- Stops the filler of a toy's 10 ml water tank, and comes out with the lid it hangs on.
- Datum: the filler's mouth; depths run down.
- Filler: 6.06 mm bore at the mouth, 6.0 mm at depth 2.8, with a lead-in over the first 0.6 mm.
- The lid's stem is 3.2 mm in diameter. It ends in a 5.2 mm head, whose upper face is at depth 4.4. The lid's underside stays 0.2 mm above the mouth.
- A parent should pull it with about 4 N. It must hold while the toy drives and is carried.
- Air must get in as the mist draws water out.
- Always wet; tap water only.
- 200,000 a year.

A bung that fits along its whole length would grip too hard for a 4 N pull. So the body is 5.7 mm across and hangs free in the bore, and a single thin bead of 6.4 mm does the gripping. The stem stretches the bung a little, which brings the body to 5.8 mm and the bead to 6.5 mm. So at depth 2.8 the bead is squeezed by about 0.25 mm on each side, and the body still hangs free. The pull itself is an estimate to be tested.

Silicone stands constant water, and it stretches over the stem's 5.2 mm head. The 3.0 mm bore then hugs the stem, and the head lifts the bung from below. The length of 4.4 mm fills the space from head to mouth.

For the air, a groove 0.8 mm wide runs down one side and cuts through the bead. The price is a few drops if the toy lies upside down. The piece is pressed in a plain mould.

The part in OpenSCAD (millimetres):

```openscad
// Bung. Heights run up from its lower end, which rests on the stem's head; the filler's mouth is at z = 4.4.

$fn = 96;

FILLER_D = 6;
BUNG_LENGTH = 4.4;
STEM_D = 3.2;
// only the thin bead grips, so the stem's head draws the bung with some 4 N
BUNG_D = 5.7;
BEAD_D = 6.4;
BEAD_Z = 1.6;

hole = STEM_D / 2 - 0.1;
r = BUNG_D / 2;

difference() {
    rotate_extrude()
        polygon([
            [hole, 0],
            [r - 0.3, 0],
            [r, 0.4],
            [r, BEAD_Z - 0.6],
            [BEAD_D / 2, BEAD_Z - 0.15],
            [BEAD_D / 2, BEAD_Z + 0.15],
            [r, BEAD_Z + 0.6],
            [r, BUNG_LENGTH],
            [hole, BUNG_LENGTH]
        ]);

    // the tank's vent
    translate([r - 0.2, -0.4, -1])
        cube([FILLER_D - (r - 0.2), 0.8, BUNG_LENGTH + 2]);
}
```
